Laboratory staff fill this rack with water samples and set it into an instrument by hand.

Requirements, from the middle of the tray's holes, at its top face:
- 48 wells, 12 x 4 at 9 mm pitch, at least 0.2 ml each. Probes of 1.6 mm enter them from above.
- The tray has a 7.4 mm hole under each well. Its flat top is 114 mm wide, and reaches 19.5 mm forward and 21.5 back.
- Two probes, 18 mm apart, reach every other row, so staff turn the rack end for end halfway through. It must fit both ways.
- Staff must see which way round it lies. So must the instrument: a Hall switch sits 18 mm left, 22 behind and 5 below, and is to respond one way round only. The magnet is 3 x 3 mm.
- A moving block passes 10 mm above the tray.
- Water, saline and alkaline detergent; no bleach.
- 100 a year.

A 5 mm well, 12 mm deep, holds 0.24 ml and leaves 1.7 mm round a centred probe. To keep the rack low, only 4 mm of it stands above the tray. The rest of each well hangs through its hole as a 6.9 mm boss, and the bosses locate the rack with 0.25 mm of play. Their ends are coned down to 3.9 mm, so the rack slides home from 1.7 mm aside.

The pattern is symmetrical, so it fits both ways. One corner of the rim is cut off by 4 mm for the eye. The magnet is pressed from below into a 2.9 mm hole near the rear edge, between two wells. When the rack is turned, the magnet goes to the front right, far from the switch.

Milled acetal suits 100 a year: it cuts cleanly, takes up little water, bears the detergent, and grips a pressed magnet. Bleach would attack it, but the brief excludes that.

The part in CadQuery (millimetres):

```python
"""Well rack."""

import math
import cadquery as cq

RACK_SIZE = (114, 39)
RACK_RIM = 4
RACK_H = 15
RACK_R = 2
WELLS, WELL_PITCH, WELL_D, WELL_DEEP, WELL_BOSS = (12, 4), 9, 5, 12, 6.9  # the probes serve every other row; turned end for end, the rack offers the rest
BOSS_END, BOSS_CONE = 3.9, 60  # the wells' ends lead the rack into its tray
RACK_CORNER = 4  # the corner at the first well is cut off, as on a microplate
MAGNET_AT = (-18, 16.5)
MAGNET_H = 3
MAGNET_HOLE = 2.9


def turned(*corners):
    """A profile of (diameter, z) corners, turned about z."""
    return (
        cq.Workplane("XZ")
        .polyline([(d / 2, z) for d, z in corners])
        .close()
        .revolve(360, (0, 0), (0, 1))
    )


def drilled(d, depth):
    """A blind hole down -z that ends in the drill's point."""
    return turned((0, 0), (d, 0), (d, -depth), (0, -depth - 0.3 * d))


def at_wells(body):
    """The body at every well."""
    return (
        cq.Workplane("XY")
        .rarray(WELL_PITCH, WELL_PITCH, *WELLS)
        .eachpoint(lambda loc: body.val().moved(loc))
    )


BOSS_CONE_H = (WELL_BOSS - BOSS_END) / 2 / math.tan(math.radians(BOSS_CONE / 2))

bottom = RACK_RIM - RACK_H
rack = (
    cq.Workplane("XY")
    .box(*RACK_SIZE, RACK_RIM, centered=(True, True, False))
    .edges("|Z and <X and >Y")
    .chamfer(RACK_CORNER)
    .edges("|Z")
    .fillet(RACK_R)
)

# the magnet is pressed in from below
magnet = cq.Workplane("XY").center(*MAGNET_AT).circle(MAGNET_HOLE / 2).extrude(MAGNET_H)
rack = rack.cut(magnet)

boss = turned((0, bottom), (BOSS_END, bottom), (WELL_BOSS, bottom + BOSS_CONE_H), (WELL_BOSS, 0), (0, 0))
rack = rack.union(at_wells(boss))

well = drilled(WELL_D, WELL_DEEP).translate((0, 0, RACK_RIM))
rack = rack.cut(at_wells(well))

result = rack
```
